This piece ties the two side rails of a toy car together and holds its motor in mesh with a gear on the driven axle. Datum: the driven axle's line at mid-car, x toward the idle axle, y across, z up.

- Rails: tops at z = 3.5, 10 mm wide, centred on y = ±25, with 1 mm foam pads on them.
- Two upright 4 mm dowels at x = 24.6, y = ±25, ends chamfered 0.3 mm, tops at z = 11. They carry the piece.
- Motor: a can 24.4 mm in diameter from y = 7 to 19.5, axis at x = 8.7, z = 12.9. Two 2.5 mm cable ties, side by side near y = 13.4, draw it against this piece. It must not shift as they tighten.
- A push switch, 18 mm along y and 12 mm along x, is taped on top with its button at x = 26.6, y = −12.5. It is pressed with up to 10 N.
- A deck begins at x = 46.
- 50,000 a year.

The motor's place has to come from the shape, because nobody adjusts the mesh afterwards. A flat face would let the round can roll up or down as the ties tighten.

So the face toward the motor has a round seat of the can's own radius, 0.8 mm deep and 13 mm long, which leaves 0.25 mm at each end of the can. It wraps the can from 21° below its axis to 7° above. The ties pull at about 11° below, inside that arc.

The body is 9 mm plywood, sawn to 60 mm long and 10 mm high. A keyseat cutter sinks the seat.

Two blind 4.1 mm holes, 50 mm apart, take the dowels. Each dowel stops on the drill's cone with 6.5 mm inside, which puts the underside at z = 4.5, just on the foam pads.

A 10 N press on the switch bends the bar by 10 × 12.5 × 37.5 / 50 = 94 N·mm. On a section of 150 mm³ that is 0.6 MPa.

The part in FreeCAD (millimetres):

```python
"""Crossbar. Its origin is the middle of its underside, at x = 24.6, y = 0, z = 4.5 from the driven axle's line at mid-car.
AXLE_Z, RAIL_TOP, MOTOR_Z and LAP_Z count from the ground, 15 under that line.
The seat wraps the can from 21 degrees under its axis to 7 above. The ties pull at 11 under, near its middle."""

import math
import FreeCAD as App
import Part
from FreeCAD import Vector

CHASSIS_W = 60
STRIP_W, STRIP_T = 10, 9  # rails and crossbar are ripped from one sheet
AXLE_HOLE_DROP = 3.5
STICK_CHAMFER = 0.3
DRILL_POINT = 118
DOWEL_D = 4
DOWEL_L = 14
DOWEL_HOLE_D = 4.1
DOWEL_HOLE_SINK = 4.7
SEAT_DEPTH, SEAT_L = 0.8, 13  # the can's round seat in the crossbar's face
TAPE_T = 1
WHEEL_D = 30
MODULE = 0.5
GEAR_TEETH = 50
PINION_TEETH = 12
CENTRES = MODULE * (GEAR_TEETH + PINION_TEETH) / 2 + 0.1
MESH_ANGLE = 56
CAN_D = 24.4
CAN_L = 12.5
MOTOR_Y = 7
AXLE_Z = WHEEL_D / 2
RAIL_Y = (CHASSIS_W - STRIP_W) / 2
RAIL_TOP = AXLE_Z + AXLE_HOLE_DROP
MOTOR_X = CENTRES * math.cos(math.radians(MESH_ANGLE))
MOTOR_Z = AXLE_Z + CENTRES * math.sin(math.radians(MESH_ANGLE))
CROSSBAR_X = MOTOR_X + CAN_D / 2 - SEAT_DEPTH + STRIP_T / 2
SEAT_Y = MOTOR_Y + CAN_L / 2
POINT_SLOPE = 1 / math.tan(math.radians(DRILL_POINT / 2))
DOWEL_DEPTH = (DOWEL_L - TAPE_T) / 2 - ((DOWEL_HOLE_D - DOWEL_D) / 2 + STICK_CHAMFER) * POINT_SLOPE  # a dowel bottoms in both drill points
LAP_Z = RAIL_TOP + TAPE_T


def socket(hole_d, sink_d, depth):
    """The room that a drill leaves in a blind hole; its mouth is z = 0."""
    r, lead_in = hole_d / 2, (sink_d - hole_d) / 2
    mouth = Part.makeCone(r + lead_in, r, lead_in)
    bore = Part.makeCylinder(r, depth - lead_in, Vector(0, 0, lead_in))
    point = Part.makeCone(r, 0, r * POINT_SLOPE, Vector(0, 0, depth))
    return mouth.multiFuse([bore, point])


dowel_socket = socket(DOWEL_HOLE_D, DOWEL_HOLE_SINK, DOWEL_DEPTH)
crossbar = Part.makeBox(STRIP_T, CHASSIS_W, STRIP_W, Vector(-STRIP_T / 2, -CHASSIS_W / 2, 0))
seat = Part.makeCylinder(
    CAN_D / 2,
    SEAT_L,
    Vector(MOTOR_X - CROSSBAR_X, SEAT_Y - SEAT_L / 2, MOTOR_Z - LAP_Z),
    Vector(0, 1, 0),
)
crossbar = crossbar.cut(seat)
for y in (-RAIL_Y, RAIL_Y):
    crossbar = crossbar.cut(dowel_socket.translated(Vector(0, y, 0)))

result = crossbar
Part.show(result)
```
